A hand control for an air hoist has two adjustable throttle needles. Each needs a screwed-in holder that carries it and seals it at up to 6 bar.

Count depth from the control's side face. The aluminium body has an M10 x 1 thread, 9.5 mm deep, and a 9 mm bore beyond it. A sealing washer, 10 x 14 x 1 mm, lies on the face. The needle has an M5 x 0.5 thread and, below it, a relief 1.5 mm long and a collar 6.4 mm across and 4.2 mm long. A 1.5 mm thick O-ring sits round the collar's middle, 2 mm below its upper shoulder.

Wide open, that shoulder lies 1 mm deep; shut, it lies 4 mm deep. Nobody may be able to screw the needle out under pressure, and the O-ring must never meet an edge or a thread. A lock nut has to seat on the outside. 160 a year.

The needle goes in from the inner end, and that settles the safety question. A plain 6.5 mm bore takes its collar and ends 1 mm below the face, where only the M5 thread continues. The collar meets that step when the needle is wide open, so it can't be backed out further. A needle forced against the step would try to unscrew the gland itself, so the gland must go into the body with thread lock.

The plain bore reaches down to 7.4 mm, below which it opens slightly as a lead-in. The O-ring's middle moves from 3 to 6 mm deep, so it stays on plain bore over the whole travel.

Outside, the M10 thread goes in 8 mm. A relief under the head lets the thread finish, so the 14 mm hexagon can clamp the washer. The hexagon is 3 mm high and its top seats the lock nut. From the step to the top, the gland has 5 mm of M5 thread, ten turns. Wide open, the needle's relief takes up 1.5 mm of that and leaves 3.5 mm, seven turns, which is ample for the 20 N that 6 bar puts on the needle.

Brass hexagon bar gives the spanner flats for free and turns and threads cleanly.

CAD program (OpenSCAD, mm):

```openscad
// Needle gland. Its origin is on the control's side face and z points outward, so depths are negative. The needle's thread runs from the plain bore's end to the top of the head.

$fn = 96;

M5F_D = 5;
M10F_D = 10;

// each needle turns in a gland, and goes into it from inside
GLAND_IN = 8;
GLAND_OUT = 4;
GLAND_FLATS = 14;
GLAND_WASHER = 1;
GLAND_RELIEF = [8.5, -0.5];  // diameter, z of its lower end; it runs up to the head

// the needle's O-ring stays in this plain bore from shut to wide open, 3 mm, where its collar meets the bore's end
GLAND_BORE = 6.5;
GLAND_STOP = -1;

CHAMFER = 0.6;
eps = 0.01;


module hexagon(flats) {
    circle(d = flats / cos(30), $fn = 6);
}


module head() {
    translate([0, 0, GLAND_WASHER])
        linear_extrude(GLAND_OUT - GLAND_WASHER)
            hexagon(GLAND_FLATS);
}


module shank() {
    rotate_extrude()
        polygon([
            [0, -GLAND_IN],
            [M10F_D / 2 - CHAMFER, -GLAND_IN],
            [M10F_D / 2, CHAMFER - GLAND_IN],
            [M10F_D / 2, GLAND_RELIEF[1]],
            [GLAND_RELIEF[0] / 2, GLAND_RELIEF[1]],
            [GLAND_RELIEF[0] / 2, GLAND_WASHER + eps],
            [0, GLAND_WASHER + eps]
        ]);
}


module bore() {
    rotate_extrude()
        polygon([
            [0, -GLAND_IN - eps],
            [(GLAND_BORE + 0.6) / 2, -GLAND_IN - eps],
            [(GLAND_BORE + 0.6) / 2, -GLAND_IN],
            [GLAND_BORE / 2, 0.6 - GLAND_IN],
            [GLAND_BORE / 2, GLAND_STOP],
            [M5F_D / 2, GLAND_STOP],
            [M5F_D / 2, GLAND_OUT + eps],
            [0, GLAND_OUT + eps]
        ]);
}


module gland() {
    difference() {
        union() {
            head();
            shank();
        }
        bore();
    }
}

gland();
```
